- Protects the oil ports and seals of a 16.7 kg hydraulic valve until it is installed; the valve may be stood on it. It is pulled off by hand and thrown away.
- Datum, in mm: the valve's mounting face, z = 0, valve above.
- Foot outline: 113 (x) × 153.5 (y), corners R11, centred at (0, −11.9). Two lobes stick out, R16 about (0, 77) and R20 about (0, −72), with R12 roots.
- Two steel pins, diameter 6, stand 5.5 below the face at (−50.85, 17.5) and (46.05, −47.6).
- Six O-rings stand 0.8 below the face.
- Dry storage and transport, with oil film on the face.
- 3,000 a year.

The cover needs to grip without tools and keep the pins off the ground. LDPE is soft enough to stretch over them, and moulding gives tray and grips in one piece.

Two sleeves, 4 mm long, have 5.75 mm holes for the 6 mm pins. A lip rises 2 mm round the foot with 0.6 mm of play. Because the O-rings stand proud, the floor rests on them at first, and the lip still overlaps the foot by 1.2 mm.

The floor is 1.4 mm thick. A skirt reaches 6 mm below the face, past the 5.5 mm pins. It is about 550 mm round and 1.3 mm thick at its edge, so the valve's 164 N loads it by only 0.23 MPa. The outside tapers by 3 degrees to leave the mould.

The model, in build123d:

```python
"""Shipping cover. Its floor lies on the mounting face, at z = 0, and two sleeves grip the locating pins."""

from build123d import *

UP = (0, 0, 1)
DOWN = (0, 0, -1)
STANDING = (Align.CENTER, Align.CENTER, Align.MIN)
DRAFT = 1


def size_08(x, y):
    return y - 46.05, x - 77


PINS = [size_08(94.5, -4.8), size_08(29.4, 92.1)]
PIN_D = 6
FOOT_W = 113
FOOT_L = 153.5
FOOT_Y = -11.9
FOOT_R = 11
TOES, TOE_ROOT_R = [(77, 16), (-72, 20)], 12  # centre in y and radius of the foot's two lobes
TRAY_H, TRAY_LIP, TRAY_WALL, TRAY_PLAY = 6, 2, 1.4, 0.6
TRAY_SLEEVE_L, TRAY_GRIP = 4, 0.25


def at(places, z):
    return [(x, y, z) for x, y in places]


def bore(places, way, d, depth):
    """Cuts a round hole at each place of the part being built."""
    with Locations(*[Plane(place, z_dir=way) for place in places]):
        Cylinder(d / 2, depth, align=STANDING, mode=Mode.SUBTRACT)


def drafted(outline, start, end, angle):
    """An outline on the level start, drawn to the level end and narrowing on the way."""
    with BuildPart() as piece:
        with BuildSketch(Plane.XY.offset(start)):
            add(outline)
        extrude(amount=end - start)
        sides = piece.faces().filter_by(Plane.XY, reverse=True)
        draft(sides, Plane((0, 0, start), z_dir=UP if end > start else DOWN), angle)
    return piece.part


def foot_outline(grow=0):
    with BuildSketch() as foot:
        with Locations((0, FOOT_Y)):
            RectangleRounded(FOOT_W + 2 * grow, FOOT_L + 2 * grow, FOOT_R + grow)
        for y, radius in TOES:
            with Locations((0, y / 2)):
                SlotCenterToCenter(abs(y), 2 * (radius + grow), rotation=90)
        roots = [v for v in foot.vertices() if abs(v.X) < 25 and abs(abs(v.Y - FOOT_Y) - FOOT_L / 2 - grow) < 0.01]
        fillet(roots, TOE_ROOT_R - grow)
    return foot.sketch


outside = foot_outline(TRAY_PLAY + TRAY_WALL)
with BuildPart() as tray:
    add(drafted(outside, 0, TRAY_LIP, 3))
    add(drafted(outside, 0, -TRAY_H, 3))
    add(drafted(foot_outline(TRAY_PLAY), 0, TRAY_LIP, -3), mode=Mode.SUBTRACT)
    add(drafted(foot_outline(TRAY_PLAY - 0.2), -TRAY_H, -TRAY_WALL, DRAFT), mode=Mode.SUBTRACT)
    with Locations(*at(PINS, -TRAY_SLEEVE_L)):
        Cone(PIN_D / 2 + 1.1, PIN_D / 2 + 1.2, TRAY_SLEEVE_L, align=STANDING)
    bore(at(PINS, 0), DOWN, PIN_D - TRAY_GRIP, TRAY_H)

result = tray.part
```
